Three air units must hang on the side of a carton gripper. The carrier bolts to the edge of a plate 15.88 mm thick, which has M6 threads at mid-thickness, 175 mm to the left and 170 mm to the right of a middle one. From that middle thread, the valve manifold (160 x 130 mm, 1.5 kg) needs M6 threads 70 mm to either side, 108.5 mm down. The check valve (76 x 96 mm) needs them 176 and 128 mm to the left, 98.5 mm down, and its bottom edge lies 178.5 mm down. The regulator needs them 114 and 136 mm to the right, 69.5 mm down. The units' screws reach 6 mm into the carrier. Behind it the opened jaw's screw heads stop 1.8 mm short of its back face. 400 a year.

The jaw behind decides this part: nothing may stand out of its back. A flat plate with its own threads needs no nuts. At 6.35 mm it is just thicker than the 6 mm that the screws reach, so their tips stay inside.

The outline is 380 × 193.5 mm with 8 mm corners. It backs all three units, ends some 8 mm below the check valve, and reaches past the outer fixing screws. The top edge stays 1 mm below the upper face of the plate that carries it. Three 6.6 mm holes take the fixing screws.

About 2.2 kg of valves is a light load for mild steel of this thickness. The blank is laser-cut, and the six M6 threads are tapped in a jig. The edges are broken on both sides, and zinc plating protects it without filling the threads.

CAD program (CadQuery, mm):

```python
"""Valve plate, with its back on z = 0 and y pointing up; the middle fixing hole is at x = 150, y = -131.46."""

import cadquery as cq

CLEAR = {6: 6.6}


def plus(a, b):
    return a[0] + b[0], a[1] + b[1]


def grid(xs, ys, origin=(0, 0)):
    return [plus(origin, (x, y)) for x in xs for y in ys]


def both(size):
    return -size, size


THIN_SHEET = 1.52
TRAY_FLOOR = -122
MAIN_THICKNESS = 15.88
MAIN_UNDER = TRAY_FLOOR - THIN_SHEET - MAIN_THICKNESS
SIDE_PLATE = 6.35
VALVE_PLATE_SCREWS = grid((-25, 150, 320), [MAIN_UNDER + MAIN_THICKNESS / 2])
MANIFOLD = grid(both(70), [0], (150, -240))
CHECK_VALVE = grid(both(24), [32], (-2, -262))
REGULATOR = grid(both(11), [14], (275, -215))

x0, x1 = -45, 335
y0, y1 = -318, MAIN_UNDER + MAIN_THICKNESS - 1

result = (
    cq.Workplane("XY")
    .box(x1 - x0, y1 - y0, SIDE_PLATE, centered=False)
    .translate((x0, y0, 0))
    .edges("|Z")
    .fillet(8)
    .faces(">Z")
    .workplane(origin=(0, 0, SIDE_PLATE))
    .pushPoints(VALVE_PLATE_SCREWS)
    .hole(CLEAR[6])
    .faces(">Z")
    .workplane(origin=(0, 0, SIDE_PLATE))
    .pushPoints(MANIFOLD + CHECK_VALVE + REGULATOR)
    .hole(6)  # M6 threads, right through the plate
)
```
